Four 50 kg battery packs, 320 mm square, stand crosswise round the centre of a cargo drone on this floor. They slide in from its four outer edges, so nothing may stand in their way. At peak thrust each presses with 1.1 kN.

From the centre, along each pack's axis: a support beam lies under the floor at 431.5 mm, with M4 threads 130 mm to either side. Bay walls stand on top, held by M4 screws at 149 mm (70 mm to either side) and at 265 and 405 mm (185 mm to either side). M8 screws from below hold a block at 38 mm. Its 58 mm load cell, with a 28 mm nose through the floor, presses down with 7.6 kN. Corner fittings, level with the floor's top, start 311 mm to either side. A 50 mm strap ties each pack down at its outer end. 24 a year, outdoors.

The floor is one flat cross, laser cut from 4 mm 6061. Each arm is 400 mm wide at its end and reaches 500 mm from the centre. Between the arms, curves of 300 mm radius clear the corner fittings.

Between the centre block and a beam a pack spans about 380 mm. Its 1.1 kN gives some 52 N m, or 59 MPa in a strip 330 mm wide. The load cell's edge presses 9 mm inside the M8 screws: 7.6 kN × 9 mm on the 203 mm of plate between their holes gives about 126 MPa. The plate alone would sag several millimetres, and the screwed-on bay walls stiffen it.

The same 4 mm is thick enough to tap M4 for the walls, so they need no nuts below. The beam screws are countersunk, and the packs slide over them. At each outer end a tab reaches to 535 mm, with a slot of 60 × 8 mm for the strap.

The model, in build123d:

```python
"""Tray floor."""

import math
from build123d import *

SIDES = [0, 90, 180, 270]
DIAGONALS = [45, 135, 225, 315]
CLEAR = {4: 4.5, 5: 5.5, 6: 6.6, 8: 9}
SINK_D = 9.2  # takes an M4 countersunk head a little under the face
SPLAY = 15
TRACK = 1400
FITTING_D = 48
SKID_Z = FITTING_D / 2
TRAY_Z = 1026
BEAM_SCREWS = (-130, 130)
TRAY_T, TRAY_END, TRAY_HALF, TAB_END, TAB_HALF, STRAP_SLOT = 4, 500, 200, 535, 70, (8, 60)
BAY_HALF = 165
LATTICE_L = 330
LATTICE_T = 3
LATTICE_SCREWS = (-70, 70)
LATTICE_SCREW_Y = 20
HOOK_SCREW_R = 38
CELL_NOSE_D = 28


def sin(degrees):
    return math.sin(math.radians(degrees))


def cos(degrees):
    return math.cos(math.radians(degrees))


def tan(degrees):
    return math.tan(math.radians(degrees))


def turn(angle, x, y=0):
    return (x * cos(angle) - y * sin(angle), x * sin(angle) + y * cos(angle))


def ring_of(angles, *points):
    return [turn(angle, *point) for angle in angles for point in points]


def leg_half(z):
    """Half the distance between the legs at height z."""
    return TRACK / 2 - (z - SKID_Z) * tan(SPLAY)


TRAY_HALF_SPAN = leg_half(TRAY_Z)
BAY_MID = TRAY_END - LATTICE_L / 2
LATTICE_PLACES = [Rot(0, 0, side) * place for side in SIDES for place in (Pos(BAY_MID, BAY_HALF), Pos(BAY_MID, -BAY_HALF) * Rot(0, 0, 180), Pos(BAY_HALF + LATTICE_T + 1, 0) * Rot(0, 0, 90))]
LATTICE_HOLES = [tuple((place * Pos(x, LATTICE_SCREW_Y)).position)[:2] for place in LATTICE_PLACES for x in LATTICE_SCREWS]
BEAM_HOLES = ring_of(SIDES, *[(TRAY_HALF_SPAN, y) for y in BEAM_SCREWS])
HOOK_HOLES = ring_of(SIDES, (HOOK_SCREW_R, 0))

with BuildPart() as floor:
    with BuildSketch():
        Rectangle(2 * TRAY_END, 2 * TRAY_END)
        with PolarLocations(TRAY_END * math.sqrt(2), len(DIAGONALS), DIAGONALS[0]):
            Circle(TRAY_END - TRAY_HALF, mode=Mode.SUBTRACT)
        with PolarLocations(TRAY_END, len(SIDES)):
            RectangleRounded(2 * (TAB_END - TRAY_END), 2 * TAB_HALF, 8)
        with PolarLocations((TRAY_END + TAB_END) / 2, len(SIDES)):  # for the packs' straps
            SlotOverall(*STRAP_SLOT[::-1], rotation=90, mode=Mode.SUBTRACT)
        for holes, d in ((LATTICE_HOLES, 4), (HOOK_HOLES, CLEAR[8]), ([(0, 0)], CELL_NOSE_D + 1)):
            with Locations(*holes):
                Circle(d / 2, mode=Mode.SUBTRACT)
    extrude(amount=TRAY_T)
    with Locations(*[(x, y, TRAY_T) for x, y in BEAM_HOLES]):  # the packs slide over these screws
        CounterSinkHole(CLEAR[4] / 2, SINK_D / 2, counter_sink_angle=90)

result = floor.part
```
